Under an overhead cord drive, one bracket must hold the bush that guides the hanging cord, a 130 x 46 mm circuit board and the M6 press-in nut by which the drive is clamped to its cover. With the cord as x = y = 0 and z = 0 at the cover's underside, it is fixed to a cylinder head's face at x = 80 by two M4 screws at y = 20 and 36, z = 28; the nut (8.7 mm hole) sits at x = -35, z = 27 against the cover's side, whose inner face is at y = 69.5 and curves into the floor with a 12 mm radius. The guide bush is 11.8 mm across with a clip groove 2.3 mm under its flange, the board's four spacers need 4.2 mm holes at x = -70 and 52, y = 17 and 55, and a leaning cord pulls sideways with up to 112 N; 200 a year.

All three jobs lie round one level floor, so a single sheet with two upright flanges does it, laser-cut and bent. The clip groove allows up to 2.3 mm of sheet; I take 2 mm of 5052, which bends without cracking.

The floor's underside is at z = 12. Below 9.5 mm, the bend at its side would run into the cover's rounded corner.

One flange, 32 mm wide, stands against the cylinder head and takes the two M4 screws. The cord's 112 N acts 15 mm below them. Across the 23 mm of metal left beside the holes that gives about 110 MPa, well below the sheet's yield.

The other flange is 66 mm long and lies flat on the cover's side. It holds the press-in nut, so tightening the clamp draws metal on metal and doesn't bend the floor.

A 12 mm hole takes the guide bush, and four of 4.2 mm the board's spacers. The floor's outline is cut back at the corners that carry nothing.

CAD program (build123d, mm):

```python
"""Guide bracket. x and z are as in the brief; y = 0 is the cover's middle, so the cord hangs at y = 24."""

import math
from functools import cache
from build123d import *

X = Vector(1, 0, 0)
Y = Vector(0, 1, 0)
CUT = Mode.SUBTRACT
CLEAR = {3: 3.4, 4: 4.5, 5: 5.5, 6: 6.6, 8: 9, 10: 11}
CLINCH_HOLE = 8.7  # for M6 self-clinching nuts
MODULE_W = 190
COVER_T = 1.5
INNER_Y = MODULE_W / 2 - COVER_T
SIDE_SLOT_Z = 27
CORD_Y = 24
HEAD_X = 80
BRACKET_T, BRACKET_Z, BRACKET_FRONT, BRACKET_EDGE, BRACKET_TOP = 2, 12, -80, 10, 38
BRACKET_SCREWS, LOCK_X = [(44, 28), (60, 28)], -35
FAIRLEAD_D = 12
BOARD_AT = (-9, 60)
BOARD_HOLES = [(x, y) for x in (-61, 61) for y in (-19, 19)]


def track(moves, start=(0, 0), heading=0, offset=0):
    """The edges of a plane path: a number runs straight, (angle, radius) bends, to the left if positive."""
    at, edges = Vector(*start), []
    for move in moves:
        way, left = X.rotate(Axis.Z, heading), Y.rotate(Axis.Z, heading)
        if isinstance(move, tuple):
            angle, radius = move
            centre = at + left * math.copysign(radius, angle)
            edges.append(Edge.make_three_point_arc(*(centre + (at + left * offset - centre).rotate(Axis.Z, angle * k / 2) for k in range(3))))
            at, heading = centre + (at - centre).rotate(Axis.Z, angle), heading + angle
        else:
            edges.append(Edge.make_line(at + left * offset, at + left * offset + way * move))
            at += way * move
    return edges


def strip(moves, t, start=(0, 0), heading=0):
    """The section of a bent strip of thickness t, about its middle line."""
    a, b = (track(moves, start, heading, s * t / 2) for s in (1, -1))
    return Face(Wire([*a, *b, Edge.make_line(a[0] @ 0, b[0] @ 0), Edge.make_line(a[-1] @ 1, b[-1] @ 1)]))


def facing(point, axis, x_dir=None):
    """A place whose z points along axis."""
    return Location(Plane(point, x_dir=x_dir, z_dir=axis))


@cache
def make_guide_bracket():
    t, rise = BRACKET_T, BRACKET_TOP - BRACKET_Z - 2 * BRACKET_T
    back, side = HEAD_X - 2 * t, INNER_Y - 2 * t
    flange = [(90, 1.5 * t), rise]
    with BuildPart() as bracket:
        with BuildSketch(Plane.XY.offset(BRACKET_Z)) as floor:
            Polygon((BRACKET_FRONT, BRACKET_EDGE + 22), (BRACKET_FRONT + 36, BRACKET_EDGE), (back - 50, BRACKET_EDGE), (back - 20, BRACKET_SCREWS[0][0] - 8), (back, BRACKET_SCREWS[0][0] - 8),
                    (back, BRACKET_SCREWS[1][0] + 8), (back - 14, side - 3), (LOCK_X + 21, side - 3), (LOCK_X + 21, side), (BRACKET_FRONT, side), align=None)
            with Locations((0, CORD_Y)):
                Circle(FAIRLEAD_D / 2, mode=CUT)
            with Locations(BOARD_AT):
                with Locations(*BOARD_HOLES):
                    Circle(2.1, mode=CUT)
        extrude(amount=t)
        extrude(Plane.XZ.offset(8 - BRACKET_SCREWS[0][0]) * strip(flange, t, (back, BRACKET_Z + t / 2)), BRACKET_SCREWS[1][0] - BRACKET_SCREWS[0][0] + 16, dir=Y)
        extrude(Plane.YZ.offset(BRACKET_FRONT) * strip(flange, t, (side, BRACKET_Z + t / 2)), LOCK_X + 21 - BRACKET_FRONT, dir=X)
        with Locations(*[facing((HEAD_X, y, z), X) for y, z in BRACKET_SCREWS]):
            Cylinder(CLEAR[4] / 2, 4 * t, mode=CUT)
        with Locations(facing((LOCK_X, INNER_Y, SIDE_SLOT_Z), Y)):
            Cylinder(CLINCH_HOLE / 2, 4 * t, mode=CUT)
    return bracket.part


result = make_guide_bracket()
```
